This is the frame of a hand-held toy gripper driven by a syringe, 20,000 a year, used indoors with wet hands. Measured from the middle of its nose (x rearward, y sideways), links turn on 2 mm pins at x 3.5, y ±4 and at x 19, y ±16; a 2.5 mm blade under a slider runs on the centre line between x 42 and 85; and a 10 mm syringe barrel, held down by two 2.5 mm ties at x 90.5 and 122.5 over a 2.5 mm spacer, lies with its axis 7.5 mm above the top face and its upright finger flange (24 long, 1.5 thick, 8 wide where it meets the top face) bearing rearward at x 87.5. The syringe pushes with 13 N along its axis, and 5 mm rings level with the frame swing round the x 19 pivots at 14 mm radius, from 37° to 117° off the rearward direction, and must pass freely.

All the interfaces lie in one plane, so a flat piece of 2.5 mm plywood does the job, and laser cutting makes holes and slots in one pass. The body is 130 × 19.5 mm, which suits a small hand and supports most of the barrel.

The head widens to 39 mm. That leaves 2.4 mm of wood outside each outer hole, and the swinging rings still clear the edge by more than 6 mm. The pivot holes are 2.2 mm, so the frame turns freely on the pins.

The guide slot is 3.0 mm wide for the 2.5 mm blade. It ends in a cross slot of 9.5 × 1.8 mm, whose rear wall at x 87.5 takes the syringe's push. Beside it two 5.0 mm strips remain, but the front tie notches start 1.5 mm behind it and leave only 3.35 mm of wood from corner to corner. There 13 N × 8.75 mm = 114 N mm, over 2 × 3.35 × 2.5² / 6 = 7.0 mm³, is about 16 MPa. Basswood bears about 34 MPa along the grain even when wet, so the frame holds if its face grain runs lengthwise. Edge notches 3 mm wide and 2 mm deep keep the ties from sliding.

The part in OpenSCAD (millimetres):

```openscad
// Handle.

$fn = 96;

ply = 2.5; // basswood plywood, as sold for model kits
pin_d = 2;
running_hole = pin_d + 0.2;
handle_length = 130;
handle_width = 19.5;
corner_r = 2;
head_length = 22.5;
head_width = 39;
head_slant = 15;
nose_width = 13;
nose_pivot = [3.5, 4];
head_pivot = [19, 16];
guide_start = 33;
guide_width = ply + 0.5;
flange_seat_x = 87.5;
cross_slot_length = 1.8;
cross_slot_width = 9.5;
tie_xs = [90.5, 122.5];
notch_width = 3;
notch_depth = 2;

eps = 0.01;

notches = [for (x = tie_xs, side = [1, -1]) [x, side * handle_width / 2]];

module head() {
    hull() {
        polygon([
            [0, -nose_width / 2],
            [head_slant, -head_width / 2],
            [head_slant, head_width / 2],
            [0, nose_width / 2]
        ]);
        for (side = [1, -1])
            translate([head_length - corner_r, side * (head_width / 2 - corner_r)])
                circle(r = corner_r);
    }
}

module bar() {
    hull() {
        translate([head_slant, -handle_width / 2])
            square([corner_r, handle_width]);
        for (side = [1, -1])
            translate([handle_length - corner_r, side * (handle_width / 2 - corner_r)])
                circle(r = corner_r);
    }
}

module pivot_holes() {
    for (pivot = [nose_pivot, head_pivot], side = [1, -1])
        translate([pivot.x, side * pivot.y])
            circle(d = running_hole);
}

// Guide slot for the slider's blade, ending in a cross slot for the barrel's finger flange
module guide_slot() {
    hull()
        for (x = [guide_start + guide_width / 2, flange_seat_x - guide_width / 2])
            translate([x, 0])
                circle(d = guide_width);
    translate([flange_seat_x - cross_slot_length, -cross_slot_width / 2])
        square([cross_slot_length, cross_slot_width]);
}

linear_extrude(height = ply)
    difference() {
        union() {
            head();
            bar();
        }
        pivot_holes();
        guide_slot();
        for (notch = notches)
            translate(notch)
                square([notch_width, 2 * notch_depth], center = true);
    }
```
